This bracket closes the front of an 86 mm stepper motor and is its only mounting. Datum: z = 0 at the stator joint, z forward; x and y from the shaft axis, looking at the mounting face.

- Machine: face at z = 19.5, M6 bolts on a 69.6 mm square with heads on the motor's side, 60 mm register. The motor's frame is earthed through this face, which must be bare.
- Stator: 86 mm square, corners recessed 14 mm, bore 52 mm. The air gap is 0.1 mm, so the bearing must be true to that bore.
- M4 tie screws at (38.5, −25), (25, 38.5), (−38.5, 25), (−25, −38.5); heads 8 × 3.1 mm stay below the face.
- Bearing 40 × 12 mm, z = 3 to 15: 364 N across, 305 N forward, 225 N rearward. A 20 mm press sleeve reaches it from the front.
- Winding ends reach z = 13, from radius 27.3 mm to an octagon 75.4 mm across flats.

Torque 12 N m. Dry indoor use. 10,000 a year.

Bearing and stator bore must share an axis, so both locating surfaces are turned from the rear in one chucking: a 40.01 mm seat and a 51.98 mm spigot, 1.5 mm high. Eight ribs on the bearing tube carry the spigot, which leaves the room outside them to the windings.

At 10,000 a year I die cast it in A380, paint it, then turn and drill it, so the bearing seat, spigot, pilot and mounting face stay bare. The flange is 10 mm thick. Behind it the corners step back 14 mm, so bolt heads have room.

Forward thrust lands on a 4.5 mm floor. Rearward thrust needs a stop too, so a 1.85 mm groove behind the bearing takes a circlip. The hole in front is about 21 mm, which passes the press sleeve.

Notches 4 mm deep sink the tie screws' heads 0.9 mm below the face. The pilot is 59.98 mm across and 1.6 mm high.

The model, in CadQuery:

```python
"""Front bracket, modelled on the brief's datum.

The constants that end in _Z run rearward from the mounting face instead, and TIE_AT and COVER_SCREW_AT are seen from the rear.
"""

from math import copysign, radians, tan
import cadquery as cq

FRAME, RECESS, LOBE_R, HOLLOW_R = 86, 14, 4, 6
FRONT_L = 19.5
STATOR_L = 98
STATOR_Z = FRONT_L
TIE_AT, COVER_SCREW_AT = (38.5, 25), (25, 38.5)  # each set forms a pinwheel, one lobe of every corner
TIE_NOTCH_W, TIE_NOTCH_DEPTH = 9, 4
CLEAR = {2.5: 2.7, 3: 3.4, 4: 4.5}
LEAD_IN = 0.3
FLANGE_T, BOLT_SQUARE, BOLT_D = 10, 69.6, 6.5
PILOT_D, PILOT_H, PILOT_RECESS_D = 59.98, 1.6, 47
DRAFT = 1
CORE_DRAFT = 2
STOCK = 0.5
ROOT_R = 0.8
FRONT_WALL, FRONT_FLOOR = 3.5, 4.5
HUB_WALL, RIB_W, SPIGOT_H = 3, 4, 1.5
FRONT_HOLE_D = 21
FRONT_RELIEF_D = 32
RELIEF_H = 1
POLES = 8
SPIGOT_D = 51.98
MODULES = 4
CORE_L = 10.5
MAGNET_L = 2
MODULE_L = 2 * CORE_L + MAGNET_L
ROTOR_Z = STATOR_Z + (STATOR_L - MODULES * MODULE_L) / 2
COLLAR_L = 6
FRONT_BEARING = (17, 24.4, 40, 12)
BEARING_FIT = 0.01
FRONT_BEARING_Z = ROTOR_Z - COLLAR_L - FRONT_BEARING[3]
CIRCLIP_D = 42.5
CIRCLIP_GROOVE_W = 1.85
CIRCLIP_Z = FRONT_BEARING_Z + FRONT_BEARING[3]  # the front bearing takes thrust both ways, the rear one floats


def pinwheel(at):
    x, y = at
    return [(x, y), (-y, x), (-x, -y), (y, -x)]


TIE_SCREWS, COVER_SCREWS = pinwheel(TIE_AT), pinwheel(COVER_SCREW_AT)
FRONT_TIE_SCREWS = [(x, -y) for x, y in TIE_SCREWS]  # the front bracket faces the other way
FRONT_SEAT_DEPTH = STATOR_Z - FRONT_BEARING_Z


def drafted(sketch, start, end, angle):
    """The sketch raised from one height to another, narrowing by the draft angle."""
    prism = cq.Workplane().placeSketch(sketch).extrude(abs(end - start), taper=angle)
    if end < start:
        prism = prism.mirror("XY")
    return prism.translate((0, 0, start))


def boss(diameter, start, end, angle=CORE_DRAFT):
    return drafted(cq.Sketch().circle(diameter / 2), start, end, angle)


def turned(profile):
    """The profile of (radius, height) points revolved about z."""
    return cq.Workplane("XZ").polyline(profile).close().revolve(360, (0, 0, 0), (0, 1, 0))


def ring(outside, bore, start, end):
    return cq.Workplane(origin=(0, 0, start)).circle(outside / 2).circle(bore / 2).extrude(end - start)


def facing(face, spigot_d, spigot_end):
    """What a facing cut takes off a casting, leaving a spigot with a lead-in."""
    way, r = (1 if spigot_end > face else -1), spigot_d / 2
    clear = spigot_end + way * 2 * STOCK
    return turned([(FRAME, face), (r, face), (r, spigot_end - way * LEAD_IN), (r - LEAD_IN, spigot_end), (0, spigot_end), (0, clear), (FRAME, clear)])


def seat(diameter, mouth, floor):
    """A bored seat with a lead-in at its mouth."""
    r = diameter / 2
    return turned([(0, mouth), (r + LEAD_IN, mouth), (r, mouth + LEAD_IN), (r, floor), (0, floor)])


def rounded_rect(width, height, radius):
    return cq.Sketch().rect(width, height).vertices().fillet(radius)


def frame_outline():
    half, inner = FRAME / 2, FRAME / 2 - RECESS
    hollows = cq.selectors.BoxSelector((-inner - 1, -inner - 1, -1), (inner + 1, inner + 1, 1))
    return (
        cq.Sketch()
        .rect(2 * half, 2 * inner)
        .rect(2 * inner, 2 * half)
        .clean()
        .vertices(">X or <X or >Y or <Y")
        .fillet(LOBE_R)
        .reset()
        .vertices(hollows)
        .fillet(HOLLOW_R)
    )


def room_outline(wall, hollow_lobes):
    """The inside of a casting: an octagon, which runs on into the lobes that carry no screw."""
    half, inner = FRAME / 2 - wall, FRAME / 2 - RECESS - wall
    plan = cq.Sketch().rect(2 * half, 2 * half).rect(2 * half, 2 * half, angle=45, mode="i")
    for x, y in hollow_lobes:
        w, h = (half, inner) if abs(x) > abs(y) else (inner, half)
        plan = plan.push([(copysign(w / 2, x), copysign(h / 2, y))]).rect(w, h).reset()
    return plan.clean().vertices().fillet(2.5)


def bearing_hub(bearing, floor):
    """A tube for the bearing, with a rib toward each pole; the ribs' tips centre it in the stator's bore."""
    tip = -SPIGOT_H - STOCK
    spread = 2 * (floor - tip) * tan(radians(CORE_DRAFT))
    rib = drafted(rounded_rect(SPIGOT_D + 2 * STOCK + spread, RIB_W + spread, 1), floor, tip, CORE_DRAFT)
    hub = boss(bearing[2] + 2 * HUB_WALL + spread, floor, tip)
    for i in range(POLES // 2):
        hub = hub.union(rib.rotate((0, 0, 0), (0, 0, 1), i * 360 / POLES))
    return hub


def floor_edges(floor):
    return cq.selectors.BoxSelector((-FRAME, -FRAME, floor - 0.1), (FRAME, FRAME, floor + 0.1), boundingbox=True)


def front_casting():
    ear, face, floor = FRONT_L - FLANGE_T, FRONT_L + STOCK, FRONT_L - FRONT_FLOOR
    flange = rounded_rect(FRAME, FRAME, LOBE_R)
    notch = drafted(
        cq.Sketch().push([(TIE_AT[0] + TIE_NOTCH_W / 2, -TIE_AT[1])]).slot(TIE_NOTCH_W, TIE_NOTCH_W),
        face,
        FRONT_L - TIE_NOTCH_DEPTH,
        CORE_DRAFT,
    )
    bolt_core = boss(BOLT_D - STOCK, face, ear).val()
    casting = (
        drafted(flange, ear, face, DRAFT)
        .union(drafted(frame_outline(), ear, -STOCK, DRAFT))
        .union(boss(PILOT_D + 2 * STOCK, face, FRONT_L + PILOT_H))
        .cut(boss(PILOT_RECESS_D, FRONT_L + PILOT_H, FRONT_L, 20))
    )
    for i in range(4):
        casting = casting.cut(notch.rotate((0, 0, 0), (0, 0, 1), i * 90))
    return (
        casting
        .cut(cq.Workplane().rarray(BOLT_SQUARE, BOLT_SQUARE, 2, 2).eachpoint(lambda loc: bolt_core.moved(loc)))
        .cut(drafted(room_outline(FRONT_WALL, [(x, -y) for x, y in COVER_SCREWS]), -STOCK, floor, CORE_DRAFT))
        .union(bearing_hub(FRONT_BEARING, floor))
        .edges(floor_edges(floor))
        .fillet(ROOT_R)
        .cut(boss(FRONT_BEARING[2] - STOCK, -SPIGOT_H - STOCK, FRONT_SEAT_DEPTH - STOCK))
        .cut(boss(FRONT_RELIEF_D, FRONT_SEAT_DEPTH - STOCK, FRONT_SEAT_DEPTH + RELIEF_H, 10))
        .cut(boss(FRONT_HOLE_D, FRONT_SEAT_DEPTH + RELIEF_H, FRONT_L))
    )


bracket = (
    front_casting()
    .cut(facing(0, SPIGOT_D, -SPIGOT_H))
    .cut(seat(FRONT_BEARING[2] + BEARING_FIT, -SPIGOT_H, FRONT_SEAT_DEPTH))
    .cut(ring(CIRCLIP_D, FRONT_RELIEF_D, STATOR_Z - CIRCLIP_Z - CIRCLIP_GROOVE_W, STATOR_Z - CIRCLIP_Z))
    .cut(facing(FRONT_L, PILOT_D, FRONT_L + PILOT_H))
    .copyWorkplane(cq.Workplane(origin=(0, 0, FRONT_L + PILOT_H)))
    .rarray(BOLT_SQUARE, BOLT_SQUARE, 2, 2)
    .hole(BOLT_D)
    .pushPoints(FRONT_TIE_SCREWS)
    .hole(CLEAR[4])
)

result = bracket
```
